A spring-applied brake squeezes a rotating friction disc between two faces. This part is the fixed one, at the end next to the motor's aluminium housing.

Take its housing side as datum. The housing offers a flat seat in a recess 45.2 mm across and 1 mm deep, with an open hole of 22.6 mm in the middle and a 3 mm one at 17.3 mm radius, 140 degrees. On the other side the disc's lining rubs between 24 and 33 mm diameter, pressed with 108 N. A hexagon hub, 16.5 mm over its corners, turns in the middle and passes right through. Three M3 screws at 19.5 mm radius, at 107, 227 and 347 degrees, run through into the housing, each with a 5 mm spacer clamped on the disc side.

The part takes half of the brake's 1.1 N m. The disc closes at rest, apart from emergency stops at 2,900 rpm. 500 are needed yearly.

The housing could take the force but not the rubbing, since aluminium would score. So this is a wear face: a flat ring of mild steel, 2.5 mm thick, laser-cut and ground flat.

It needs little stiffness of its own. The lining starts at 24 mm diameter and the hole behind ends at 22.6, so the housing backs the rubbed area, all but the edge of the 3 mm hole. The outside is 45 mm, which drops into the recess with 0.1 mm a side. The 18 mm bore clears the hub's corners by 0.75 mm and stays well inside the lining.

Three 3.4 mm holes take the screws. They leave only 1.3 mm to the rim, so they are drilled after cutting and not burnt out with the outline. The clamped spacers hold the plate against its share of the torque, 0.55 N m.

CAD program (FreeCAD, mm):

```python
"""Brake end plate."""

from math import cos, radians, sin

import FreeCAD as App
import Part
from FreeCAD import Vector

CLEARANCE_HOLE = {2: 2.4, 3: 3.4, 4: 4.5}
LEAD_ANGLE = 62
BRAKE_D = 45
BRAKE_SCREW_R = 19.5
SPRING_ANGLES = [LEAD_ANGLE + 15 + 60 * k for k in range(6)]
BRAKE_SCREW_ANGLES = [angle + 30 for angle in SPRING_ANGLES[::2]]
END_PLATE_T = 2.5
END_PLATE_BORE = 18


def polar(radius, angle):
    return radius * cos(radians(angle)), radius * sin(radians(angle))


def circle_of(radius, angles):
    return [polar(radius, angle) for angle in angles]


plate = Part.makeCylinder(BRAKE_D / 2, END_PLATE_T)
holes = [Part.makeCylinder(END_PLATE_BORE / 2, END_PLATE_T + 2, Vector(0, 0, -1))]
for x, y in circle_of(BRAKE_SCREW_R, BRAKE_SCREW_ANGLES):
    holes.append(Part.makeCylinder(CLEARANCE_HOLE[3] / 2, END_PLATE_T + 2, Vector(x, y, -1)))

result = plate.cut(holes)
Part.show(result)
```
